- This piece joins the lifting head of a walking trainer to the plate that carries the wearer's pelvis.
- Datum: the rear face of the front flange, on its centre. The rear flange's front face lies 185 mm behind it. Both flanges are mild steel, welded on, with a central opening 44 wide and 26 high for cables.
- Flange screws with 13 mm heads sit 36 mm above and below centre and need key access.
- A battery's holder lies 23 mm below centre; switches hang 40 mm above. The holder's upright wall, for a circuit board, stands 32 mm right of centre, from 1 to 83 mm behind the datum, and reaches 54 mm above centre.
- Two cable entries on the left side, at mid height, 24 and 70 mm behind the datum, each for a grommet in a 16 mm hole.
- Worst load, in a caught fall: 2.2 kN down, 172 mm ahead of the datum. A wearer hanging on one side adds 230 N m of twist at 1,000 N.
- 100 a year, painted after welding.

The load bends the tube most at the rear flange: 2.2 kN x 357 mm = 0.79 kN m. The load can also sit on one side, so I want a closed section; an open channel would twist.

A stock 60 x 40 x 4 mm hollow section in S235 only needs sawing to 185 mm and two holes. Lying flat, it leaves 3 mm over the battery's holder, 2 mm beside the holder's wall and 9.5 mm between its faces and the screw heads, for weld and key. Upright, it would run into that holder. At the front flange a 4 mm fillet weld on the tube's right side would foul the front edge of the holder's wall by 0.7 mm, so I ask the holder's designer for a 2 mm bevel on that edge, on the side toward the tube. It leaves 0.7 mm beside the weld; a bead that stands proud there is ground flat before painting. The model below draws only the tube.

Its section modulus of about 8,500 mm³ gives 93 MPa in the fall. The twist of 230 N m adds about 14 MPa of shear.

The 52 x 32 mm bore is larger than the flange openings, so the tube takes nothing from the cables' way. Both 16 mm entries lie at mid height, where vertical bending stress is nil.

The model, in CadQuery:

```python
"""Coupling tube. The origin is its middle, 92.5 behind the datum; z points forward, y up and x left, so FRONT here means the left side."""

import cadquery as cq

BEAM_R = 5
HEAD_X = -413
HEAD_T = 46
STEM_W = 60
STEM_H = 40
STEM_WALL = 4
STEM_GROMMET = (10, 16, STEM_WALL)
STEM_WIRE_X = (-242, -196)
FLANGE_T = 10
BACK_X = -162
FRONT = (1, 0, 0)


def box_tube(w, h, wall, length, r=BEAM_R):
    """Hollow section along z, about the origin."""
    bore = cq.Workplane("XY").box(w - 2 * wall, h - 2 * wall, length).edges("|Z").fillet(r - wall)
    return cq.Workplane("XY").box(w, h, length).edges("|Z").fillet(r).cut(bore)


STEM_L = BACK_X - HEAD_X - HEAD_T - 2 * FLANGE_T
STEM_EYES = [(0, x - BACK_X + FLANGE_T + STEM_L / 2) for x in STEM_WIRE_X]  # on the neutral axis

side = cq.Plane(origin=(STEM_W / 2, 0, 0), xDir=(0, 1, 0), normal=FRONT)
eyes = cq.Workplane(side).pushPoints(STEM_EYES).circle(STEM_GROMMET[1] / 2).extrude(-STEM_WALL)

result = box_tube(STEM_W, STEM_H, STEM_WALL, STEM_L).cut(eyes)
```
